- Upright side of a storage box, 300 mm high and 355 mm deep, which also carries one end of a tilting mirror.
- Datum: lower front corner; x to the rear, h up.
- Mirror pivot at x 283, h 235: a bush of 8 mm diameter with a 12 mm flange 1 mm thick. Above the flange lie 8 mm of washer, springs and bolt head, up to 12.5 mm wide, entered from inside the box. They may not stand into it. The bolt pulls with 285 N.
- Steel plate round the pivot on the outer face, with 3.5 × 12 screws at x 280.2, h 222.3 and x 277.6, h 210.6.
- Door catch inside: 2.9 mm screws at x 23.1, h 118 and 142, 10 mm deep.
- Floor 15 mm thick, routed to 14 mm at its end, from x 17.5 to the rear; ahead of it a door swings past the inner face.
- Top with a 14 mm thick end and a mitred 5 mm lip; back 4 mm thick.
- Teak lipping, 5 mm thick, glued to the front edge.
- Heated bedroom; 300 a year.

The bolt's pull and the joints set this panel. It is 15 mm teak-veneered plywood, which keeps its size through the year, routed and bored.

At the pivot a counterbore of 14 mm goes 9 mm deep, just enough for flange, springs and bolt head to end level with the inner face. The 6 mm left under the flange takes 285 N on 63 mm², or 4.5 MPa. The plate's pilot holes come from the outer face and stop at 10.5 mm.

Top and floor sit in rebates that leave a 5 mm lip outside, mitred at the top so that no raw edge shows. The floor's rebate stops 11 mm from the front with rounded corners. Ahead of it the panel keeps its full thickness, because there the door leaves its lower end in view. A 4 mm wide rebate at the rear takes the back.

CAD program (CadQuery, mm):

```python
"""Flap box inner side.

Outer face on z = 0, y up from mid-height, rear toward -x.
From the brief's datum, x is -x - 5 here and h is y + 150.
"""

from math import cos, radians, sin, tan
import cadquery as cq

DEPTH = 360
BASE_H = 430
PANEL = 15
PLY = 4
PLAY = 0.5
SKIM = 1  # routed off the inner face at each joint, so that no fit depends on the sheet's thickness
BOX, FRONT_Y = 300, 5  # the lippings stand FRONT_Y proud of the panels and fronts
BOX_Z = BASE_H + BOX / 2
OPENING = BOX - 2 * PANEL
LIP, REBATE_R = 5, 6.35  # what the corner and back rebates leave of a panel; the end of a stopped rebate
HINGE_T = 1.2
KNUCKLE_D = 5.6
FLAP_PIVOT_X = FRONT_Y + PANEL + KNUCKLE_D / 2
BEVEL = 35  # the flap's heel and the floor's nose, which close up as it opens
FLOOR_NOSE = FLAP_PIVOT_X + PLAY - HINGE_T * tan(radians(BEVEL))
CATCH_Y = -20
CATCH_SCREWS = 24
STRIKE_T = 1.2
CATCH_FACE = FRONT_Y + PANEL + STRIKE_T
CATCH_SLOT_Y = 6.9
PIVOT_Y = 288
PIVOT_Z = 665
LEAN_MOST = 25
PLATE_SCREWS = (-13, -25)
BUSH_D = 8
PIVOT_SINK_D = 14
PIVOT_SINK_H = 9
HALF_LEAN = radians(LEAN_MOST / 2)
BOTH = (-1, 1)

CATCH_SIDE_HOLES = [(-CATCH_FACE - CATCH_SLOT_Y, CATCH_Y + s * CATCH_SCREWS / 2) for s in BOTH]
PIVOT_HOLE = (-PIVOT_Y, PIVOT_Z - BOX_Z)
PLATE_PILOTS = [
    (-(PIVOT_Y + r * sin(HALF_LEAN)), PIVOT_Z - BOX_Z + r * cos(HALF_LEAN)) for r in PLATE_SCREWS
]

# The lip of a rebated corner is mitred, so that the veneer meets at the edge.
panel = (
    cq.Workplane("YZ", origin=(-FRONT_Y, 0, 0))
    .polyline([
        (-BOX / 2, 0),
        (BOX / 2, 0),
        (BOX / 2 - LIP, LIP),
        (OPENING / 2 + SKIM, LIP),
        (OPENING / 2 + SKIM, PANEL),
        (-BOX / 2, PANEL),
    ])
    .close()
    .extrude(-(DEPTH - FRONT_Y))
)

# rebate for the back
back_rebate = cq.Workplane("XY", origin=(-DEPTH + PLY / 2, 0, LIP)).rect(PLY, BOX).extrude(PANEL - LIP)

# The lower rebate stops where the box's floor does.
floor_rebate = (
    cq.Workplane("XY", origin=(-(FLOOR_NOSE + DEPTH), -BOX / 2 + PANEL / 2 - SKIM, LIP))
    .rect(2 * (DEPTH + REBATE_R), PANEL)
    .extrude(PANEL)
    .edges("|Z")
    .fillet(REBATE_R)
)

inner_face = cq.Workplane("XY", origin=(0, 0, PANEL))
outer_face = cq.Workplane("XY")

result = (
    panel.cut(back_rebate)
    .cut(floor_rebate)
    .copyWorkplane(inner_face)
    .pushPoints(CATCH_SIDE_HOLES)
    .hole(2, 11)
    .copyWorkplane(inner_face)
    .pushPoints([PIVOT_HOLE])
    .cboreHole(BUSH_D, PIVOT_SINK_D, PIVOT_SINK_H)
    .copyWorkplane(outer_face)
    .pushPoints(PLATE_PILOTS)
    .circle(2.5 / 2)
    .cutBlind(10.5)
)
```
